- Front and top of a cabinet 195 wide, 170 deep and 865 mm high; side walls and a back cover close it.
- Datum: lower left corner of the front; x right, z up.
- Guide rail: 13 M4 screws at x 35, every 60 mm from z 17. The holes of rail and backing strip may scatter by 0.8 mm.
- Sheave axle, M8: (35, 814), with a moment of 60 Nm; an 8 mm brace stands behind it.
- Wire guide, M6: x 174, z 680 and 742.
- Inside: inverter, M4 on 112 x 166 about (126, 563); DIN rail, M4, 112 apart about (109, 413); supply, M3, 55 apart about (134, 298); M5 earth stud (178, 16).
- Under the top: earth bar, M3, 64 apart front to back, about x 183, 124 back.
- Controls for 22.3 mm holes, at x 50 and 145: two on top, 97 back; two lamps that face a standing operator.
- 200 a year, indoors.

One blank makes the front, a slope and the top, so no seam faces the operator. It is 2 mm steel sheet DC01; the brace and the rail's strip carry the heavy loads, so the sheet needn't be thicker.

The slope leans 20 degrees over 72 mm of depth, which turns the lamps toward someone standing in front. Along the slope that gives 76.6 mm. The lamps sit 33 mm up it, so their holes stay 19 mm from the front bend.

At this volume laser and press brake need no tools of their own: every hole but the earth stud's, which is drilled, is cut flat, then two bends follow with the same 2 mm radius. The rail's holes are 4.8 mm, 0.8 mm more than the screws, to take up the scatter over thirteen of them.

The side walls are welded in and the whole column is then powder coated, but for the earth stud's thread and the steel around it inside, which are masked: the earth lug must lie on bare metal.

The part in OpenSCAD (millimetres):

```openscad
// Column front.

$fn = 96;

THIN = 2;
THICK = 3;
BEND_R = 2; // inside
CLEAR_3 = 3.4;
CLEAR_4 = 4.5;
CLEAR_6 = 6.6;
CLEAR_8 = 9;
STUD_HOLE = 5;
CASTOR_H = 100;
BAR_T = 15;
DECK_Z = CASTOR_H + BAR_T + THICK;
COLUMN_X = 36;
COLUMN_Y = 370;
COLUMN_W = 195;
COLUMN_D = 170;
TOP_Z = 989;
SLOPE = 20;
SLOPE_RUN = 72;
FOOT_T = 6;
COLUMN_Z = DECK_Z + FOOT_T;
CONTROLS_X = [86, 181];
SWITCH_Y = 467;
LAMP_RUN = 33;
PANEL_HOLE = 22.3;
INVERTER_AT = [162, 687];
INVERTER_HOLES = [112, 166];
DIN_AT = [145, 537];
DIN_HOLES = 112;
SUPPLY_AT = [170, 422];
SUPPLY_HOLES = 55;
EARTH_AT = [214, 140];
EARTH_BAR_AT = [219, 494];
EARTH_BAR_HOLES = 64;
DANCER_X = 71;
UPPER_Z = 938;
RAIL_Z = 501;
RAIL_PITCH = 60;
RAIL_HOLES = 13;
RAIL_CLEAR = 4.8; // ISO 273 coarse: the rail is bolted through, so its screws take up its error of pitch
GUIDE_X = 210;
GUIDE_SCREWS_Z = [804, 866];

h = TOP_Z - COLUMN_Z;
eps = 0.01;

// Two points, or four, about a middle.
function grid(at, across, along = 0) = [
    for (i = across > 0 ? [-1, 1] : [0], j = along > 0 ? [-1, 1] : [0])
        at + [i * across, j * along] / 2
];

RAIL_BOLTS = [for (k = [0 : RAIL_HOLES - 1]) [DANCER_X, RAIL_Z + (k - floor(RAIL_HOLES / 2)) * RAIL_PITCH]];
EARTH_BAR_TAPS = grid(EARTH_BAR_AT, 0, EARTH_BAR_HOLES);
GEAR_HOLES = concat(grid(INVERTER_AT, INVERTER_HOLES[0], INVERTER_HOLES[1]), grid(DIN_AT, DIN_HOLES));
SWITCHES = [for (x = CONTROLS_X) [x, SWITCH_Y]];
LAMPS = [for (x = CONTROLS_X) [x, LAMP_RUN]];

// Height of the brow, so far inside the outer faces.
function brow(inset) = h - SLOPE_RUN * tan(SLOPE) - inset * tan(45 - SLOPE / 2);

// Front, slope and top, so far inside the outer faces.
function column_line(inset) = [
    [inset, 0],
    [inset, brow(inset)],
    [SLOPE_RUN + inset * tan(SLOPE / 2), h - inset],
    [COLUMN_D, h - inset]
];

// Everything behind the line through the centres of the bends.
module core() {
    polygon(concat(column_line(BEND_R + THIN), [[COLUMN_D, 0]]));
}

module profile() {
    intersection() {
        difference() {
            offset(r = BEND_R + THIN) core();
            offset(r = BEND_R) core();
        }
        // Square ends at the foot and the back
        translate([-THIN, 0]) square([COLUMN_D + THIN, h + THIN]);
    }
}

// Drills down from the XY plane.
module holes(d, points) {
    for (p = points)
        translate([p[0], p[1], -2 * THIN])
            cylinder(d = d, h = 2 * THIN + eps);
}

module column_front() {
    difference() {
        rotate([90, 0, 90]) linear_extrude(COLUMN_W) profile();

        // Upright face
        translate([-COLUMN_X, 0, -COLUMN_Z]) rotate([90, 0, 0]) {
            holes(RAIL_CLEAR, RAIL_BOLTS);
            holes(CLEAR_4, GEAR_HOLES);
            holes(CLEAR_3, grid(SUPPLY_AT, SUPPLY_HOLES));
            holes(STUD_HOLE, [EARTH_AT]);
            holes(CLEAR_6, [for (z = GUIDE_SCREWS_Z) [GUIDE_X, z]]);
            holes(CLEAR_8, [[DANCER_X, UPPER_Z]]);
        }

        // Top
        translate([-COLUMN_X, -COLUMN_Y, h]) {
            holes(PANEL_HOLE, SWITCHES);
            holes(CLEAR_3, EARTH_BAR_TAPS);
        }

        // Slope, measured up from the brow
        translate([-COLUMN_X, 0, brow(0)]) rotate([SLOPE, 0, 0])
            holes(PANEL_HOLE, LAMPS);
    }
}

column_front();
```
